A child opens and shuts the filling end of a marshmallow blaster with this part. It must seal the magazine against 100 kPa and stay in when pulled with 110 N.

Take the outer face of the shell's rear wall as zero, on the magazine's axis. The wall is 2 mm thick, with an 18.4 mm hole and a slot across it of 22.4 x 6.8 mm. Ribs behind it allow a lug 66 degrees of turn between open and locked. The magazine, a tube of 16 mm bore, begins 6.1 mm inside, with a lead-in opening to 17.2 mm. A soft strap's eye, 13.8 mm in bore and 1.9 mm thick, lies against the wall's outside and has to stay on the part, which turns in it. The inner end touches food and may reach 30 mm in. Volume: 50,000 a year.

Air pressure pushes with only 0.1 x 201 = 20 N; the child's 110 N sizes the lock. Two bayonet lugs, 21.6 mm across, 6 wide and 3 thick, pass the slot and turn behind the wall. Each overlaps the hole's edge by 1.6 mm. With their 0.8 mm bevels that leaves about 14 mm² of contact, or 8 MPa, which PP bears.

The plug is 15.6 mm in diameter and 26 mm long. A groove with a 13.6 mm root holds a 13 x 1.5 mm silicone ring, squeezed 20% in the 16 mm bore. A 13.6 mm neck, 2 mm long, keeps the strap's eye between wall and knob.

The knob is 22.5 mm across and 22 long, with 20 flutes for sticky fingers. They run along the draw, so the mould needs nothing extra for them. The part is hollow from the knob's end, to keep the walls at 3 mm or less. Two slides form plug, lugs and neck.

The model, in CadQuery:

```python
"""Loading cap. A hollow plug with a ribbed knob. Its ring seals the magazine, and its lugs hold it against the pressure."""

from math import radians, tan
import cadquery as cq

WALL = 2
CORE_DRAFT = 0.6
PLAY = 0.2
ROOT_R = 0.6
CAP_GROOVE = (13.6, 2.2)
GROOVE_LEAN = 0.15
KNOB_D, KNOB_L, KNOB_RIBS, FLUTE_D, FLUTE_DEPTH = 22.5, 22, 20, 2.5, 0.9
DISH_D, DISH_DEPTH = 8.5, 0.6
PLUG_D, PLUG_L, PLUG_BORE, NECK_D, NECK_L, CAP_RING_X = 15.6, 26, 9.6, 13.6, 2, -14
LUG_D = 21.6
LUG_W = 6
LUG_T = 3
LUG_BEVEL = 0.8


def turned(*outline):
    """Revolves an outline about the x axis; its corners are (x, diameter) or (x, diameter, corner radius)."""
    points = [(x, d / 2) for x, d, *_ in outline]
    section = cq.Sketch().polygon(points + points[:1])
    for x, d, radius in (corner for corner in outline if len(corner) == 3):
        section.reset().vertices(cq.selectors.NearestToPointSelector((x, d / 2, 0))).fillet(radius)
    return cq.Workplane("XY").placeSketch(section.reset()).revolve(360, (0, 0, 0), (1, 0, 0))


def groove(x, size, outside):
    """The four corners of an O-ring's groove."""
    root, width = size
    return [(x - width / 2, outside), (x - width / 2 + GROOVE_LEAN, root), (x + width / 2 - GROOVE_LEAN, root), (x + width / 2, outside)]


def taper(length, angle=CORE_DRAFT):
    """What a diameter gains by its draft."""
    return 2 * length * tan(radians(angle))


end = NECK_L + KNOB_L
lug_x = -WALL - PLAY - LUG_T / 2
lugs = (
    cq.Workplane("XY", origin=(lug_x, 0, 0))
    .box(LUG_T, 2 * LUG_D, LUG_W)
    .edges("|Y")
    .chamfer(LUG_BEVEL)
    .intersect(cq.Workplane("YZ", origin=(lug_x, 0, 0)).circle(LUG_D / 2).extrude(LUG_T, both=True))
)

ribbed = (
    cq.Sketch()
    .circle(KNOB_D / 2)
    .parray((KNOB_D + FLUTE_D) / 2 - FLUTE_DEPTH, 180 / KNOB_RIBS, 360, KNOB_RIBS)
    .circle(FLUTE_D / 2, mode="s")
    .reset()
    .clean()
)
knob = cq.Workplane("YZ", origin=(NECK_L, 0, 0)).placeSketch(ribbed).extrude(KNOB_L, taper=CORE_DRAFT)

plug = turned((DISH_DEPTH - PLUG_L, 0), (DISH_DEPTH - PLUG_L, DISH_D - 1), (-PLUG_L, DISH_D), (-PLUG_L, PLUG_D - 1), (1 - PLUG_L, PLUG_D), *groove(CAP_RING_X, CAP_GROOVE, PLUG_D),
              (0, PLUG_D), (0, NECK_D), (NECK_L, NECK_D), (NECK_L, 0))

hollow = KNOB_D - 3 * WALL
bore = turned((WALL - PLUG_L, 0), (WALL - PLUG_L, PLUG_BORE, ROOT_R), (NECK_L + WALL, PLUG_BORE + taper(PLUG_L + 2 * WALL)),
              (NECK_L + WALL, hollow, ROOT_R), (end, hollow + taper(KNOB_L)), (end, 0))

result = knob.union(plug).union(lugs).cut(bore)
```
